- Ring of a toy turntable's record. It turns freely with a lit lens in its middle, pushed by a toy hand or a child's finger.
- Datum: turning axis and the deck's top face.
- Lens: 30.4 mm across at its rim, rests 2.6 mm above the deck and rises to 5.4 mm. Its stem carries lens and ring together.
- Light comes up through a 26.6 mm well in the deck and must reach the lens.
- The deck has a raised rim round the record, 49.8 mm across inside at its foot, 50.2 mm at its top, and 0.9 mm high. The ring must not touch rim or deck.
- Only about 0.07 N mm is available to turn it, so keep it light.
- Indoor use, 400,000 a year.

With so little torque available, the ring must touch nothing but the lens. It is 49 mm across and its lowest edge is 0.8 mm above the deck, which leaves about 0.6 mm to the raised rim.

It is a plain turned form, moulded in ABS, with no undercut. The opening matches the 26.6 mm light well. Above it a recess of 30.5 mm takes the lens on a ledge 1.3 mm thick, wide enough for glue under the lens's edge.

The top falls in steps from 4.1 mm beside the lens to 2.4 mm at the outside. The underside is hollowed to 1.3 mm above the deck, which saves weight: the ring comes to about 2.5 g. Its outer top edge has a 1.2 mm radius for small fingers.

CAD program (build123d, mm):

```python
"""Record."""

from build123d import *

DECK_Z = 72
RECORD_R = 24.5
LENS_R = 15.2
LENS_SEAT_Z = 74.6
RING_LOW, RING_BORE = 0.8, 26.6  # the ring's edge over the deck, and its opening under the lens

r, seat, inner = RECORD_R, LENS_SEAT_Z - DECK_Z, RING_BORE / 2
top = [(inner + 0.05, seat), (LENS_R + 0.05, seat), (LENS_R + 0.2, 4.1), (LENS_R + 2, 4.1), (LENS_R + 4, 3.1), (r - 2, 2.9), (r - 1.7, 2.5), (r - 0.1, 2.4), (r, RING_LOW)]
under = [(r - 1.4, RING_LOW), (r - 1.6, RING_LOW + 0.5), (inner, RING_LOW + 0.5)]
with BuildPart() as record:
    with BuildSketch(Plane.XZ) as section:
        Polygon(*reversed(top + under), align=None)
        fillet(section.vertices().sort_by(Axis.X)[-2], 1.2)
    revolve(axis=Axis.Z)

result = record.part
```
